We need the lower half of a hollow 127 mm globe ball that spins on a fixed 4 mm axle leaning 23 degrees. Distances are from the ball's centre towards this pole. The upper half has a rebate of 62.5 mm radius, 3.2 mm deep from the equator, to be cemented over this half. The pole rests on a flat acetal spacer at 64.8 mm, whose bore has a 5.2 mm mouth. A 26 mm disc, 1 mm thick with an 8 mm hole, is cemented at the pole and must not rub. The axle arrives from inside the ball, its 2.2 mm tip about 2.2 mm off line at worst. The whole ball weighs 1.15 N; a leaning hand brings 92 N along the axle and 20 N across it. A push of 0.2 N at the equator must start it, and it must stay where left. 20,000 a year.

Staying put calls for a ball without a heavy side, so the shell is moulded in ABS with an even 2.2 mm wall and drawn along the polar axis.

At the pole a small flat at 63.3 mm seats the disc, and a hub 7.7 mm across and 1.5 mm high centres it. The hub stands 0.5 mm proud, so only it touches the spacer. Its small radius keeps the drag near 1 N mm, about 0.02 N at the equator with the bores included. The hand's 92 N gives 3.8 MPa on its face.

A boss inside lengthens the bearing to about 4.2 mm of plain bore, 4.3 mm across for free running. Its inner mouth is a 60 degree funnel, 7.5 mm wide, which catches a tip 2.6 mm off line.

At the equator a lip 1 mm thick and 3 mm high enters the rebate with 0.2 mm a side for cement. Lip and boss have draft.

The model, in CadQuery:

```python
"""South shell."""

import cadquery as cq

GLOBE_R = 127 / 2
WALL = 2.2
LAP, LAP_DRAFT, LAP_EDGE = 3, 0.5, 0.3
LAP_GAP = 0.2  # room a side for cement and the mouldings' scatter
POLE_Z = GLOBE_R - 0.2  # a small land seats the cap
HUB_D, HUB_H = 7.7, 1.5  # centres the cap and takes the thrust
BEARING_D, POLE_BOSS_D, POLE_BOSS_H = 4.3, 9, 6
FUNNEL_D, FUNNEL_ANGLE = 7.5, 60  # finds the axle's tip inside the sphere
LEAD_IN = 0.5  # at the hub's outer mouth, where the axle leaves
DRAFT = 1.5
HUB_Z = POLE_Z + HUB_H


def hemisphere():
    profile = (
        cq.Sketch()
        .circle(GLOBE_R)
        .circle(GLOBE_R - WALL, mode="s")
        .push([(0, POLE_Z - POLE_BOSS_H / 2)])
        .trapezoid(POLE_BOSS_D, POLE_BOSS_H, 90 - DRAFT, angle=180)
        .reset()
        .push([(GLOBE_R / 2, POLE_Z / 2)])
        .rect(GLOBE_R, POLE_Z, mode="i")
        .reset()
        .clean()
        .vertices(cq.selectors.NearestToPointSelector((POLE_BOSS_D / 2, GLOBE_R - WALL, 0)))
        .fillet(WALL / 2)
        .reset()
    )
    shell = cq.Workplane("XZ").placeSketch(profile).revolve(360, (0, 0, 0), (0, 1, 0))
    hub = cq.Workplane("XY", origin=(0, 0, POLE_Z)).circle(HUB_D / 2).extrude(HUB_H, taper=LAP_DRAFT)
    return (
        shell.union(hub)
        .copyWorkplane(cq.Workplane("XY", origin=(0, 0, HUB_Z)))
        .cskHole(BEARING_D, BEARING_D + 2 * LEAD_IN, 90)
        .copyWorkplane(cq.Workplane("YX", origin=(0, 0, POLE_Z - POLE_BOSS_H)))
        .cskHole(BEARING_D, FUNNEL_D, FUNNEL_ANGLE)
    )


def is_lap_edge(edge):
    return edge.geomType() == "CIRCLE" and abs(edge.radius() - GLOBE_R + WALL / 2) < WALL / 4


lip_width = (WALL - LAP_GAP) / 2
lip_profile = (
    cq.Sketch()
    .push([(GLOBE_R - WALL + lip_width / 2, -LAP / 2)])
    .trapezoid(lip_width, LAP, 90 - LAP_DRAFT, angle=180)
    .reset()
)
lip = cq.Workplane("XZ").placeSketch(lip_profile).revolve(360, (0, 0, 0), (0, 1, 0))

result = hemisphere().union(lip).edges().filter(is_lap_edge).fillet(LAP_EDGE)
```
